An operator's control box, about 6 kg, hangs from a fixed vertical spigot of 31.9 mm diameter and has to turn at least 120 degrees between stops, then be clamped by hand. The spigot enters 39.5 mm deep and has an M8 cross hole 20 mm above the box's roof. A cap screw sits in it, with a head 13 mm wide and 8 mm high. The operator may lean on the box with 100 N. The roof is 1.5 mm sheet with a 50.2 mm opening, over an 8 mm plate. Cables pass down through the middle. Five boxes a year.

One screw can carry the box and stop its turning if the part round the spigot has a window for its head. So this is a turned steel sleeve, 50 mm outside and 32 mm inside, with a 13.5 mm high window milled through half its circumference. The window's upper edge rests on the screw head, and its two ends meet the head after 68 degrees either way, 136 in all. The 9 mm wall is thicker than the head is high, so nothing stands out.

The solid half has an M8 thread opposite, for a clamping lever that presses on the spigot.

The sleeve is 41.5 mm long: 40 mm above the roof, and 1.5 mm that passes through the sheet to stand on the plate. There it can be welded to both, which is why I choose S235. A lead-in at the top eases the spigot in.

CAD program (build123d, mm):

```python
"""Swivel socket."""

from build123d import *

SHEET = 1.5
SOCKET_D = 50
SOCKET_BORE = 32
SOCKET_H = 40
SOCKET_WINDOW = (13, 26.5)
LEAD_IN = 0.5
X, Y, Z = Vector(1, 0, 0), Vector(0, 1, 0), Vector(0, 0, 1)
CUT = Mode.SUBTRACT
LOW = (Align.CENTER, Align.CENTER, Align.MIN)


def facing(spots, way):
    """Places at the spots, each with its z axis along way."""
    return [Location(Plane(spot, x_dir=Y if abs(way.X) > 0.9 else X, z_dir=way)) for spot in spots]


def pair(pitch, middle=0):
    return (middle - pitch / 2, middle + pitch / 2)


def block(x, y, z, mode=Mode.ADD):
    """A box; each size is (from, to), or a width about zero."""
    spans = [sorted(s) if isinstance(s, tuple) else pair(s) for s in (x, y, z)]
    with Locations(tuple((a + b) / 2 for a, b in spans)):
        Box(*(b - a for a, b in spans), mode=mode)


def bosses(spots, way, d, length, mode=Mode.ADD):
    with Locations(*facing(spots, way)):
        Cylinder(d / 2, length, align=LOW, mode=mode)


def holes(spots, way, d, depth):
    bosses(spots, way, d, depth, CUT)


def seats(spots, way, d, depth):
    """Bored seats with a lead-in."""
    holes(spots, way, d, depth)
    with Locations(*facing(spots, way)):
        Cone(d / 2 + LEAD_IN, d / 2, LEAD_IN, align=LOW, mode=CUT)


with BuildPart() as part:
    bosses([(0, 0, -SHEET)], Z, SOCKET_D, SOCKET_H + SHEET)
    seats([(0, 0, SOCKET_H)], -Z, SOCKET_BORE, SOCKET_H + SHEET)
    block(2 * SOCKET_D, (-SOCKET_D, 0), SOCKET_WINDOW, CUT)
    holes([(0, 0, SOCKET_H / 2)], Y, 8, SOCKET_D)

result = part.part
```
